Cardboard dust has to stay out of a cabinet, 446 mm wide and 481 mm high, at the joint between its front rim and its door. The rim is a flat frame 15 mm wide whose outer edge is rounded over the first 3 mm; the shut door's inner face stands 4.2 mm in front of it, inside returns that leave 448 x 483 mm. One quarter-turn latch opposite the hinges holds the door, so the seal may push back with no more than 80 N in all, between 5 and 40 °C, and 200 are needed yearly.

With a single latch, the seal has to be soft before anything else. I take semi-closed-cell EPDM foam that needs 4 kPa at 30 per cent squeeze, and make it 6 mm thick for the 4.2 mm gap, which gives just that squeeze.

The ring is 440 x 475 mm outside, so it starts 3 mm in from the cabinet's edge, where the rim becomes flat. It also stays 4 mm clear of the door's returns. A width of 8 mm leaves another 4 mm of rim inside it for a door that hangs slightly off.

The face is about 14,400 mm², so the ring pushes back with 14,400 x 0.004 = 58 N.

It is die-cut in one piece from self-adhesive sheet. That leaves no joints at the corners, where strips would open first.

The model, in build123d:

```python
"""Door gasket."""

from build123d import *

WIDTH = 446
HEIGHT = 481
GASKET_T = 6
GASKET_W = 8
CUT = Mode.SUBTRACT


def slab(width, height, radius, z0, z1, at=(0, 0), mode=Mode.ADD):
    with BuildSketch(Plane.XY.offset(z0), mode=Mode.PRIVATE) as outline:
        with Locations(at):
            RectangleRounded(width, height, radius)
    extrude(outline.sketch, amount=z1 - z0, mode=mode)


width, height = WIDTH - 6, HEIGHT - 6
with BuildPart() as p:
    slab(width, height, 4, 0, GASKET_T)
    slab(width - 2 * GASKET_W, height - 2 * GASKET_W, 2, 0, GASKET_T, mode=CUT)

result = p.part
```
